Datum: rear bracket's rear face; z rearward, y up from the axis.
- Encloses a motor's encoder to IP65 and lets its lead out on top.
- Bracket: 38 mm square; rim 34.3 mm across, 1.8 high. M3 screw heads, 5.5 across and 3.7 high, at x, y ±15.8. M2 threads at radius 19.4, at 58°, 148°, 238° and 328°. The gasket works at 0.8 mm.
- Inside: board 33.4 across to z 13, connector and cores to z 21.5.
- Lead outlet: a separate cap with a gasket, centred at y 25.2, z 9.5, facing up and tilted 24° toward the shaft end. Two 2.2 mm tapping screws at x ±8.7 reach 5.8 below the cap's seat.
- The lead's crimped ferrule has a flange, 12.4 x 9.4, which ends 1.5 below the cap's seat, and a barrel, 7.7 across, which ends 5 below it; it must not be pushed in or turned.
- Room: z 37, y 36. About 107 °C.
- 50,000 a year.

A closed box with a cable tower is a moulding: flame-retardant PBT-GF30, parted at the gasket face, with a slide from above for the tower's well. The cap's screw holes are tilted and cannot draw with that slide, so they are drilled, 1.7 mm across, to 6.5 below the cap's seat, which is 5.7 into the bosses.

The round room is 34.4 mm across and centres on the bracket's rim. Fluted corners clear the bracket's screw heads by 0.3 mm, so the cover needs no more than the 38 mm square. Feet 0.8 mm high stand on the bracket outside the seal and fix the gasket's squeeze.

In the well, two ledges 2 mm wide stand behind the lead's flange and take any push. The screw bosses pass its sides with 0.2 mm, so it cannot turn. The cap's gasket lies sunk in a rebate, and the cap lands on the tower's rim. Two pockets core the thick heel of the tower. Walls draw at 0.6°.

CAD program (CadQuery, mm):

```python
"""Encoder cover. Its z = 0 is the gasket face, 0.8 behind the bracket's rear face, so z is 0.8 less here than in the brief."""

import math
import cadquery as cq

BODY = 38
GASKET_GAP = 0.8
COVER_L, COVER_BACK, COVER_SEAT, COVER_DRAFT = 23.6, 21.8, 21.2, 0.6
COVER_WALL, COVER_ROOM_D, COVER_ROOM_R, COVER_FOOT_AT = 1.8, 34.4, 2, (8.1, 17.1)
FLUTE_AT, FLUTE_R, DOME_D, DOME_TOP_D = 12.3, 4.5, 33, 29
COVER_SCREW_R, COVER_SCREW_ANGLES = 19.4, (58, 148, 238, 328)
TOWER_W, TOWER_LEAN, TOWER_NOSE, TOWER_RIDGE, TOWER_HEEL = 24, 5, (25.8, 0.9), (31.4, 13.6), 25.2  # points are y, z
CAP_TILT = 24
CAP_AT = (25.2, 8.7)
CAP_SCREW_X = 8.7
CAP_PILOT = 1.7
CAP_PILOT_L = 6.5
POCKET_W, POCKET_H, POCKET_AT, POCKET_DEEP = 8, 4.4, (4.6, 21.4), 6.4  # two pockets core the tower's heel from the rear
WELL_W, WELL_FRONT, WELL_REAR, WELL_BOSS_D, WELL_BOSS_L = 17, 7.2, 7, 4.6, 3
REBATE_FRONT, REBATE_REAR = (10.8, 8.4), (10.1, -8.3)  # corners of the cap's gasket, which lies sunk in the tower
LEDGE_X, LEDGE_T = 4.2, 2  # two ribs in the well stand behind the encoder lead's ferrule
FERRULE_FLANGE_T = 0.5
FERRULE_AT = 1  # from the cap's seat down to the flange's near face
FERRULE_BACK = FERRULE_AT + FERRULE_FLANGE_T
M2_CLEAR = 2.3
SEAT = cq.Plane(
    origin=(0, *CAP_AT),
    xDir=(1, 0, 0),
    normal=(0, math.cos(math.radians(CAP_TILT)), -math.sin(math.radians(CAP_TILT))),
)  # on the tower


def tan(degrees):
    return math.tan(math.radians(degrees))


def polar(radius, degrees):
    return radius * math.cos(math.radians(degrees)), radius * math.sin(math.radians(degrees))


COVER_HOLES = [polar(COVER_SCREW_R, a) for a in COVER_SCREW_ANGLES]
CAP_HOLES = [(CAP_SCREW_X, 0), (-CAP_SCREW_X, 0)]


def seat_offset(distance):
    """The place of a sketch parallel to the cap's seat."""
    return cq.Location(SEAT) * cq.Location((0, 0, distance))


def rounded_rects(points, width, height, radius):
    """Equal rectangles with rounded corners, centred on the points."""
    return cq.Sketch().push(points).rect(width, height).reset().vertices().fillet(radius).reset()


def ruled_loft(first, last):
    """A solid with straight sides between two sketches."""
    return cq.Workplane().placeSketch(first, last).loft(ruled=True)


def cover_outline(inset=0):
    """A square with four fluted corners, which clear the bracket screws."""
    size, flute = BODY - 2 * inset, 3 * FLUTE_R
    pitch = 2 * (FLUTE_AT - inset) + flute
    return (
        cq.Sketch()
        .rect(size, size)
        .rarray(pitch, pitch, 2, 2)
        .rect(flute, flute, mode="s")
        .reset()
        .vertices("not (<X or >X or <Y or >Y)")
        .fillet(FLUTE_R)
        .reset()
        .vertices("<X or >X or <Y or >Y")
        .fillet(0.5)
        .reset()
    )


def cover_feet():
    """Where the cover stands on the bracket: the tips beside each flute, outside the line of the seal."""
    size = FLUTE_R + 1
    near, far = [at + size / 2 for at in COVER_FOOT_AT]
    points = [(i * x, j * y) for x, y in ((near, far), (far, near)) for i in (1, -1) for j in (1, -1)]
    return rounded_rects(points, size, size, 0.5)


def tower_block():
    """Cable tower and cap as one solid, on the encoder cover's axes."""
    foot, high = BODY / 2 - 1, TOWER_RIDGE[0] + 2
    half = [(TOWER_W / 2 - (y - BODY / 2) * tan(TOWER_LEAN), y) for y in (foot, high)]
    front = CAP_AT[0] - CAP_AT[1] * tan(CAP_TILT)
    side = [(foot + 0.4, 0), (front, 0), TOWER_NOSE, TOWER_RIDGE, (TOWER_HEEL, COVER_L), (foot + 0.4, COVER_L)]
    profile = cq.Workplane("YZ").workplane(offset=-BODY).polyline(side).close().extrude(2 * BODY)
    return (
        cq.Workplane()
        .polyline([*half, *[(-x, y) for x, y in reversed(half)]])
        .close()
        .extrude(COVER_L, taper=COVER_DRAFT)
        .intersect(profile)
        .edges()
        .filter(lambda e: min(v.Y for v in e.Vertices()) > TOWER_HEEL - 0.1)
        .fillet(0.5)
    )


def well_outline(inset=0):
    """The opening under the cap, between its two screw bosses."""
    return (
        cq.Sketch()
        .push([(0, (WELL_FRONT - WELL_REAR) / 2)])
        .rect(WELL_W - 2 * inset, WELL_FRONT + WELL_REAR - 2 * inset)
        .reset()
        .push([(x, -WELL_BOSS_L / 2) for x, _ in CAP_HOLES])
        .slot(WELL_BOSS_L, WELL_BOSS_D + 2 * inset, angle=90, mode="s")
        .reset()
        .vertices("<X or >X")
        .fillet(0.5)
        .reset()
    )


def rebate_outline(side=0, end=0):
    """The outside of the cap's gasket, or so much larger."""
    half = [(REBATE_REAR[0] + side, REBATE_REAR[1] - end), (REBATE_FRONT[0] + side, REBATE_FRONT[1] + end)]
    points = [*half, *[(-x, y) for x, y in reversed(half)]]
    return cq.Sketch().polygon([*points, points[0]]).vertices().fillet(1).reset()


def ledge_outline(grow=0):
    return rounded_rects([(CAP_SCREW_X, 0)], 2 * (CAP_SCREW_X - LEDGE_X + grow), LEDGE_T + 2 * grow, 0.5)


def cover_room():
    room, floor = COVER_ROOM_D / 2, COVER_L - COVER_WALL
    return (
        cq.Workplane("XZ")
        .polyline([(0, 0), (room, 0), (room - floor * tan(COVER_DRAFT), floor - 2.4), (DOME_TOP_D / 2 - 0.6, floor), (0, floor)])
        .close()
        .revolve(360, (0, 0, 0), (0, 1, 0))
        .edges("%CIRCLE")
        .filter(lambda e: e.Center().z > 1)
        .fillet(COVER_ROOM_R)
    )


def cover_well():
    """The well with its two ledges, and the rebate for the gasket; all draw straight up."""
    down = cq.Location((0, -15, 0))
    rebate = seat_offset(-GASKET_GAP)  # under the cap's gasket
    ledge = seat_offset(-FERRULE_BACK)
    rib = ruled_loft(ledge_outline().moved(ledge), ledge_outline(0.25).moved(down * ledge))
    return (
        ruled_loft(well_outline().moved(rebate), well_outline(0.25).moved(down * rebate))
        .cut(rib)
        .cut(rib.mirror("YZ"))
        .union(ruled_loft(rebate_outline(0.1, 0.1).moved(rebate), rebate_outline(0.15, 0.55).moved(seat_offset(0.1))))
    )


def cover_moulding():
    """The encoder cover before its pilot holes are drilled."""
    cover = tower_block().cut(cq.Workplane(SEAT).rect(2 * BODY, 2 * BODY).extrude(BODY))
    back = cover_outline(COVER_BACK * tan(COVER_DRAFT)).moved(cq.Location((0, 0, COVER_BACK)))
    cover = cover.union(ruled_loft(cover_outline(), back))

    reliefs = rounded_rects(COVER_HOLES, M2_CLEAR + 0.4, M2_CLEAR + 0.4, 0.5)
    feet = (
        cq.Workplane()
        .placeSketch(cover_outline())
        .extrude(-GASKET_GAP)
        .intersect(cq.Workplane().placeSketch(cover_feet()).extrude(-GASKET_GAP))
        .cut(cq.Workplane().placeSketch(reliefs).extrude(-GASKET_GAP))
    )
    cover = cover.union(feet)

    dome = cq.Solid.makeCone(DOME_D / 2, DOME_TOP_D / 2, COVER_L - COVER_BACK, pnt=cq.Vector(0, 0, COVER_BACK))
    cover = cover.union(cq.Workplane(obj=dome))
    # neck between dome and tower
    neck = cq.Workplane("XY", origin=(0, BODY / 2 - 3, COVER_BACK)).rect(14, 7).extrude(COVER_L - COVER_BACK, taper=5)
    cover = cover.union(neck)

    for x, y in COVER_HOLES:
        # room for washer and head
        cover = cover.cut(cq.Solid.makeCone(2.8, 2.9, COVER_L - COVER_SEAT, pnt=cq.Vector(x, y, COVER_SEAT)))

    pockets = rounded_rects([POCKET_AT, (-POCKET_AT[0], POCKET_AT[1])], POCKET_W, POCKET_H, 0.8)
    cover = cover.cut(cq.Workplane("XY", origin=(0, 0, COVER_L)).placeSketch(pockets).extrude(-POCKET_DEEP, taper=1))
    cover = cover.cut(cover_room()).cut(cover_well())

    waist = M2_CLEAR / 2 - 0.05
    mouth = waist + COVER_SEAT / 2 * tan(0.5)
    screw_hole = (
        cq.Workplane("XZ")
        .polyline([(0, 0), (mouth, 0), (waist, COVER_SEAT / 2), (mouth, COVER_SEAT), (0, COVER_SEAT)])
        .close()
        .revolve(360, (0, 0, 0), (0, 1, 0))
    )
    for x, y in COVER_HOLES:
        cover = cover.cut(screw_hole.translate((x, y, 0)))
    return cover


pilots = cq.Workplane(SEAT).pushPoints(CAP_HOLES).circle(CAP_PILOT / 2).extrude(-CAP_PILOT_L)

result = cover_moulding().cut(pilots)
```
